An aluminium nut carrier travels inside an anodised bore of 32 mm and must not touch it. This piece rides on the carrier and keeps it central, at up to 240 mm/s over 5 million double strokes. The side load is only the weight of the drive parts, a few newtons.

Measured from the carrier's front end, its seat is 28 mm across. A groove, 27 mm across at the bottom, runs from 10.4 to 13.1 mm. A ring magnet starts at 13.3 mm and must not be pushed. The piece goes on from the front end and has to stay put without glue or screws. We use 3,000 a year.

With so little load, a plain acetal ring is enough. It is turned from rod, with outside and bore cut in one chucking so that the wall is even.

The outside is 31.9, for 0.1 mm of play in the bore, and the inside 28.05 on the seat. At 13 mm long it ends just short of the magnet.

A lip at the rear, 0.5 high and 2.5 long, drops into the groove and holds the ring both ways. To get there it must pass the 28 mm seat with a 27.05 mm opening. A closed ring would have to stretch by 3.5%; a slit of 1.6 mm lets it bend open instead. Chamfers of 0.4 on both outer edges keep it from scraping the bore.

The model, in build123d:

```python
"""Slide ring."""

from build123d import *

RING_L, RING_D, RING_BORE, RING_SLIT = 13, 31.9, 28.05, 25.4 / 16
RING_LIP = 0.5
RING_LIP_L = 2.5


def half_section(points, plane=Plane.XY):
    """Half the section of a round piece: (x, radius), or (radius, z) on Plane.XZ."""
    with BuildSketch(plane) as half:
        with BuildLine():
            Polyline(*points, close=True)
        make_face()
    return half.sketch


r, bore, lip = RING_D / 2, RING_BORE / 2, RING_BORE / 2 - RING_LIP
with BuildPart() as ring:
    revolve(half_section([(0, bore), (0, r - 0.4), (0.4, r), (RING_L - 0.4, r), (RING_L, r - 0.4), (RING_L, lip + 0.3), (RING_L - 0.3, lip),
                          (RING_L - RING_LIP_L, lip), (RING_L - RING_LIP_L, bore)]), Axis.X)
    Box(RING_L, RING_SLIT, RING_D, align=(Align.MIN, Align.CENTER, Align.MIN), mode=Mode.SUBTRACT)

result = ring.part
```
